The arm links a robot's hull to the cross bar of a removable trailer coupling. Two arms share the work.

Datum is the mouth of the hull's socket. The socket is a 20 mm bore, 32 mm deep, in a flat face of 34 mm diameter. From below, a screw with a 3.5 mm point, 2.5 mm long, enters the bore 4.5 mm inside the mouth; it has to hold the arm. The steel cross bar's front face lies 82 mm outside the mouth, and an M8 screw comes through it from behind on the arm's axis. A steel stay is welded on top of the arm, 70 mm out.

Pull: 650 N per arm. The trailer also rests on the coupling with 100 N per arm, 131 mm out. The arm must not rattle on gravel, and it must come out by hand once the screw is eased. Yearly need: 40.

All the interfaces but the screw and the stay lie on one axis, so the arm is a turned bar. S235 takes the stay's weld.

The spigot is 19.7 mm in diameter and 30 mm long, loose enough to pull by hand. The arm behind it is 25 mm thick, and its shoulder stops on the socket's face. An M8 thread, 18 mm deep, takes the bar's screw.

A 3.7 mm cross hole, 4.5 mm from the shoulder, receives the screw's point. The 650 N shear that point with 650 / 9.6 = 68 MPa.

Against rattling, a groove of 16 mm diameter holds an O-ring with a 2.5 mm cord. The bore leaves it 2 mm, a squeeze of a fifth. The groove lies deeper in than the cross hole, so the pull never passes through its thinner section. If the stay carried nothing, the trailer's weight would bend that section with at most 100 × 131 / 402 mm³ = 33 MPa.

CAD program (FreeCAD, mm):

```python
"""Hitch arm. z = 0 is the shoulder, at the socket's mouth; z runs into the hull, and y points down."""

import FreeCAD as App
import Part
from FreeCAD import Vector

PITCH = {3: 0.5, 4: 0.7, 5: 0.8, 6: 1, 8: 1.25}  # ISO metric coarse threads
LOCK_AT = 4.5
DOG_L = 2.5
DOG_HOLE = 3.7
END_THREAD = 18
ARM_D = 25
ARM_L = 82
SPIGOT_D = 19.7
SPIGOT_L = 30
GROOVE_D = 16
GROOVE_ENDS = (8, 12)


def half_section(*points):
    """Half the section of a round piece, from (radius, z); a third number chamfers that corner."""
    corners = [Vector(p[0], 0, p[1]) for p in points]
    outline = []
    for i, p in enumerate(points):
        corner = corners[i]
        if len(p) == 3:
            for neighbour in (corners[i - 1], corners[(i + 1) % len(corners)]):
                outline.append(corner + (neighbour - corner).normalize() * p[2])
        else:
            outline.append(corner)
    return Part.Face(Part.makePolygon(outline + outline[:1]))


def blind_hole(shape, point, direction, diameter, depth):
    """Drilled hole that ends in the drill's point."""
    shape = shape.cut(Part.makeCylinder(diameter / 2, depth, point, direction))
    return shape.cut(Part.makeCone(diameter / 2, 0, 0.3 * diameter, point + direction * depth, direction))


def blind_thread(shape, point, direction, size, depth):
    """Tapped hole, drilled three pitches deeper than the thread."""
    shape = shape.cut(Part.makeCylinder(size / 2, depth, point, direction))
    return blind_hole(shape, point, direction, round(size - PITCH[size], 1), depth + 3 * PITCH[size])


r, s, (near, far) = ARM_D / 2, SPIGOT_D / 2, GROOVE_ENDS
section = half_section((0, -ARM_L), (r, -ARM_L, 0.5), (r, 0, 1), (s, 0), (s, near), (GROOVE_D / 2, near), (GROOVE_D / 2, far), (s, far), (s, SPIGOT_L, 1), (0, SPIGOT_L))
part = section.revolve(Vector(0, 0, 0), Vector(0, 0, 1), 360)
part = blind_thread(part, Vector(0, 0, -ARM_L), Vector(0, 0, 1), 8, END_THREAD)
part = blind_hole(part, Vector(0, s, LOCK_AT), Vector(0, -1, 0), DOG_HOLE, DOG_L + 1)  # takes the point of the socket's screw, from below

result = part
Part.show(result)
```
